- Turns a lead screw's rotation into the push on a high-pressure metering plunger.
- Datum: back face of the plunger's foot at home, on the axis; distances run backwards.
- A hardened 5 mm ball, carried by this part, touches the foot at 0.
- It slides 12.6 backwards in an aluminium bore of 15.99.
- A 3 mm pin at 11, standing out radially into a slot of the bore's wall, keeps it from turning.
- Bought plastic nut: M12 × 1 nose, 12 long, with a collar 15 across and 2 thick, fitted from behind.
- The 8 mm screw's front end stays at 21; its bearing begins at 46. Neither may be touched at full stroke.
- Push: 352 N. Torque: up to 0.96 N m if the drive stalls.
- One per instrument, 3,000 instruments a year.

It slides in aluminium under a steady push and has a fine thread inside, so I turn it from free-cutting brass. Outside and thread are cut in one chucking, which keeps the nut in line with the bore.

The outside is 15.93 mm, 0.06 mm under the bore. The length is 28 mm, about 1.75 diameters, so it does not tip. At full stroke the nut's collar still stops 1.4 mm before the bearing.

In front, a seat 5 mm across and 3 mm deep holds the ball, which stands out by 2 mm. The ball passes on the push but hardly any side load, so small errors of line do not bend the plunger. Behind it 2.5 mm of brass remain: 352 N / (π × 5 × 2.5) = 9 MPa in shear.

From behind come 13.6 mm of M12 × 1 thread and an 8.5 mm bore, which clears the screw's end by 0.9 mm at full stroke. The pin's hole is reamed through the 3.7 mm wall.

CAD program (CadQuery, mm):

```python
"""Pusher."""

import cadquery as cq

NUT_D = 12
NUT_NOSE = 12
BARREL_BORE = 15.99
PUSHER_Y, PUSHER_LENGTH, PUSHER_PIN, PUSHER_THREAD = 96, 28, 105, NUT_NOSE + 1.6
NUT_CLEAR = PUSHER_THREAD + 1.8  # depth of the tap's hole


def make_pusher():
    """Carries the nut, and the ball that pushes on the flat back of the plunger's foot. Origin in its front face, 2 behind the brief's datum; z runs backwards."""
    d = BARREL_BORE - 0.06
    body = (
        cq.Workplane("XY")
        .circle(d / 2)
        .extrude(PUSHER_LENGTH)
        .edges("%CIRCLE")
        .chamfer(0.5)
        .faces("<Z").workplane(origin=(0, 0, 0)).hole(5, 3)
        .faces(">Z").workplane(origin=(0, 0, 0)).hole(NUT_D, PUSHER_THREAD)
        .faces(">Z").workplane(origin=(0, 0, 0)).hole(NUT_D - 1, NUT_CLEAR)
        .faces(">Z").workplane(origin=(0, 0, 0)).hole(8.5, PUSHER_LENGTH - 5.5)
    )
    pin = (
        cq.Workplane("XZ", origin=(0, -3, 0))
        .center(0, PUSHER_PIN - PUSHER_Y)
        .circle(3 / 2)
        .extrude(6)
    )
    return body.cut(pin)


result = make_pusher()
```
